- Neck that joins a robot's forearm to the reducer that rolls it; the two faces are 250 mm apart.
- Reducer end (datum): output 190 mm across, 12 M10 on a 166 mm circle. A cable tube's foot, 100 mm across, stands 6 mm out of it. The reducer's fixed case, 230 mm across, begins 6 mm behind the output's face.
- Forearm end, at 250 mm: 86 mm centring bore, 12 M12 screws from inside the forearm on a 110 mm circle.
- At each end a 10 mm pin sets the angle. It stands 10 mm deep in both pieces, 83 mm from the axis and midway between two screws; the two pins are in line.
- Cables run through the middle, in a bundle 35 mm thick.
- Two half-round covers, 236 mm inside, close the gap between the ends.
- Loads: 4 kN m of bending at rest, with 3.35 kN m of twist.
- The M10 screws go in before the forearm.
- 300 a year.

Two wide joints with a narrow load path between them make a spool. I cast it in ductile iron and face each flange on both sides in one set-up, so that its two faces are parallel.

The neck is 132 mm outside and 106 mm inside, which clears the tube's foot. Its section modulus is about 132,000 mm³, so bending gives 4,000,000 / 132,000 = 30 MPa.

Toward the forearm the bore narrows to 70 mm. That leaves solid metal behind the flange for M12 threads 23 mm deep, more than the flange's own 20 mm.

The reducer's screws sit behind the front flange, so twelve 18 mm holes in that flange let screws and driver through. Both flanges are 236 mm across, and M5 threads in their rims hold the covers.

The part in build123d (millimetres):

```python
"""Roll spool."""

import functools
import math
from collections import namedtuple
from build123d import *

def ring(count, pcd, start=0.0, centre=(0, 0)):
    """Points evenly spaced on a bolt circle."""
    turns = [math.radians(start + 360 * k / count) for k in range(count)]
    return [(centre[0] + pcd / 2 * math.cos(t), centre[1] + pcd / 2 * math.sin(t)) for t in turns]


Seat = namedtuple("Seat", "kind side centre d floor mouth")
ORIGIN = (0, 0)
STOCK = 3
LEAD_IN = 0.8
SLIP = 0.06  # taken off a spigot or pin that slides into its bore
PITCH = {3: 0.5, 4: 0.7, 5: 0.8, 6: 1, 8: 1.25, 10: 1.5, 12: 1.75, 16: 2, 20: 2.5}
CLEAR = {3: 3.4, 4: 4.5, 5: 5.5, 6: 6.6, 8: 9, 10: 11, 12: 13.5, 16: 17.5, 20: 22}
SINK = {4: 8.5, 5: 9.5, 6: 11, 8: 15, 10: 18, 12: 21, 16: 26, 20: 36}
WASHER = {10: (10.5, 20, 2), 12: (13, 24, 2.5)}  # ISO 7089: bore, outside, thickness
DOWEL_D, DOWEL_IN = 10, 10  # a dowel stands so deep in each of its two pieces
Reducer = namedtuple("Reducer", "rim flange spigot length output bore case_m case_holes output_m output_holes dowel ratio rated peak")
RV4 = Reducer(288, (30, 60), 230, 90, 190, 70, 10, ring(12, 262, 15), 10, ring(12, 166, 15), (83, 0), 78, 1470, 3675)
RV4_X = 405
FOREARM_REAR, FOREARM_BORE = 655, 86
SPOOL_L, SPOOL_D, SPOOL_FLANGE, SPOOL_NECK = FOREARM_REAR - RV4_X, 236, 20, 132
SPOOL_HOLES, SPOOL_DOWEL, SPOOL_FACING, SPOOL_ACCESS = ring(12, 110, 15), (83, 0), 147, 18
SPOOL_RIM, SPOOL_WAIST = SPOOL_D / 2 + STOCK, (SPOOL_FLANGE + 2, SPOOL_L - SPOOL_FLANGE - 2)
SPOOL_GROOVE = [(SPOOL_RIM + 0.7, SPOOL_WAIST[0]), (SPOOL_NECK / 2 + 5, SPOOL_WAIST[0]), (SPOOL_NECK / 2, SPOOL_WAIST[0] + 5),
                (SPOOL_NECK / 2, SPOOL_WAIST[1] - 5), (SPOOL_NECK / 2 + 5, SPOOL_WAIST[1]), (SPOOL_RIM + 0.7, SPOOL_WAIST[1])]
SPOOL_BORE = [(35, SPOOL_L + 5 + STOCK), (35, SPOOL_L - 30), (53, SPOOL_L - 48), (53, -4 - STOCK)]
SPOOL_SEATS = [
    Seat("face", "-Z", ORIGIN, 250, -4, -4 - STOCK),
    Seat("spigot", "-Z", ORIGIN, SPOOL_D, SPOOL_FLANGE + 3, -4),
    Seat("fit", "-Z", ORIGIN, RV4.output, 0, -4),
    Seat("face", "Z", ORIGIN, 100, SPOOL_L + 5, SPOOL_L + 5 + STOCK),
    Seat("spigot", "Z", ORIGIN, FOREARM_BORE - SLIP, SPOOL_L, SPOOL_L + 5),
    Seat("spigot", "Z", ORIGIN, SPOOL_D, SPOOL_L - SPOOL_FLANGE - 3, SPOOL_L),
]
COLLAR_THREAD = 10
COLLAR_HALVES = (0, 180)
COLLAR_SCREWS = [(angle, h) for angle in (-60, 60) for h in (9, SPOOL_L - 11)]


def spot(side, at, h):
    """The point at (u, v) across an axis, and h along it."""
    return Vector({"X": (h, at[0], at[1]), "Y": (at[0], h, at[1]), "Z": (at[0], at[1], h)}[side[-1]])


def sign(side):
    return -1 if side[0] == "-" else 1


def on(side, at=ORIGIN, h=0, turn=0):
    """The place of a piece whose own z points to that side."""
    return Location(Plane(spot(side, at, h), spot(side, (1, 0), 0), spot(side, ORIGIN, sign(side)))) * Rot(0, 0, turn)


def radial(angle, h, r):
    """A place on a wall that is round about z; its own z points outward."""
    return Rot(0, 0, angle) * on("X", (0, h), r)


def softened(solid, side, edge):
    """Rounds the rims of a prism: edge is one radius, or one for the low and one for the high end."""
    for end, radius in zip((0, -1), edge if isinstance(edge, tuple) else (edge, edge)):
        if radius:
            solid = solid.fillet(radius, solid.faces().sort_by(getattr(Axis, side[-1]))[end].edges())
    return solid


def disc(side, at, d, h0, h1, edge=0):
    start = Plane(spot(side, at, min(h0, h1)), spot(side, (1, 0), 0), spot(side, ORIGIN, 1))
    return softened(Solid.make_cylinder(d / 2, abs(h1 - h0), start), side, edge)


def polygon(points):
    """A lathe section of (radius, height) points."""
    return Face(Wire.make_polygon([(r, 0, h) for r, h in points]))


def cut(*solids):
    add(list(solids), mode=Mode.SUBTRACT)


def drill(side, points, d, h0, h1):
    cut(*[disc(side, p, d, h0, h1) for p in points])


def tap(side, points, m, face, depth, through=False):
    """Tapped holes; a blind one is drilled three pitches deeper."""
    drill(side, points, m, face + sign(side) * LEAD_IN, face - sign(side) * depth)
    if not through:
        drill(side, points, round(m - PITCH[m] + 0.01, 1), face, face - sign(side) * (depth + 3 * PITCH[m]))


def reamer_drill(d):
    return d - (0.2 if d <= 13 else 0.5)


def dowel_holes(side, points, d, face, depth):
    """Reamed holes, drilled 1 mm deeper."""
    drill(side, points, d, face + sign(side) * LEAD_IN, face - sign(side) * depth)
    drill(side, points, reamer_drill(d), face, face - sign(side) * (depth + 1))


def dowel_seats(side, points, face):
    dowel_holes(side, points, DOWEL_D, face, DOWEL_IN + 1)


def slanted(places, holes, *sizes, **more):
    """One of the holes at each place on a round or slanted face."""
    with Locations(*places):
        holes("Z", [ORIGIN], *sizes, **more)


def sink_d(m, washer=False):
    return WASHER[m][1] + 2 if washer else SINK[m]


def screw_holes(side, points, m, seat, far, sunk=0, washer=False):
    """Clearance holes from the heads' seat to the far face, counterbored where the heads are sunk."""
    drill(side, points, CLEAR[m], seat, far)
    if sunk:
        drill(side, points, sink_d(m, washer), seat, seat + sign(side) * sunk)


def machine(seats):
    """Cuts a casting's seats."""
    for s in seats:
        up, r = sign(s.side), s.d / 2
        deep = abs(s.mouth - s.floor)
        if s.kind == "spigot":
            profile = [(r, 0), (r + 80, 0), (r + 80, deep + STOCK + 1), (r, deep + STOCK + 1)]
        elif s.kind == "fit":
            profile = [(0, 0), (r, 0), (r, deep - LEAD_IN), (r + LEAD_IN, deep), (0, deep)]
        else:
            profile = [(0, 0), (r, 0), (r, deep + 1), (0, deep + 1)]
        cut(Solid.revolve(polygon(profile), 360, Axis.Z).moved(on(s.side, s.centre, s.floor)))


@functools.cache
def roll_spool_casting():
    """The neck as cast, before its faces are machined."""
    pilot = FOREARM_BORE / 2 + STOCK
    with BuildPart() as spool:
        revolve(polygon([(SPOOL_RIM, -4 - STOCK), *SPOOL_GROOVE, (SPOOL_RIM, SPOOL_L + STOCK), (pilot + 1, SPOOL_L + STOCK), (pilot, SPOOL_L + 5 + STOCK), *SPOOL_BORE]), Axis.Z)
    return spool.part


with BuildPart() as spool:
    add(roll_spool_casting())
    machine(SPOOL_SEATS)
    cut(disc("Z", ORIGIN, 300, SPOOL_FLANGE, SPOOL_L - SPOOL_FLANGE) - disc("Z", ORIGIN, SPOOL_FACING, 0, SPOOL_L))
    screw_holes("Z", RV4.output_holes, RV4.output_m, SPOOL_FLANGE + 1, -1)
    drill("Z", RV4.output_holes, SPOOL_ACCESS, SPOOL_L, SPOOL_L - SPOOL_FLANGE - 1)  # for the bolts behind, and their driver
    tap("Z", SPOOL_HOLES, 12, SPOOL_L, 23)
    dowel_seats("-Z", [RV4.dowel], 0)
    dowel_seats("Z", [SPOOL_DOWEL], SPOOL_L)
    slanted([radial(half + a, h, SPOOL_D / 2) for half in COLLAR_HALVES for a, h in COLLAR_SCREWS], tap, 5, 0, COLLAR_THREAD)

result = spool.part
```
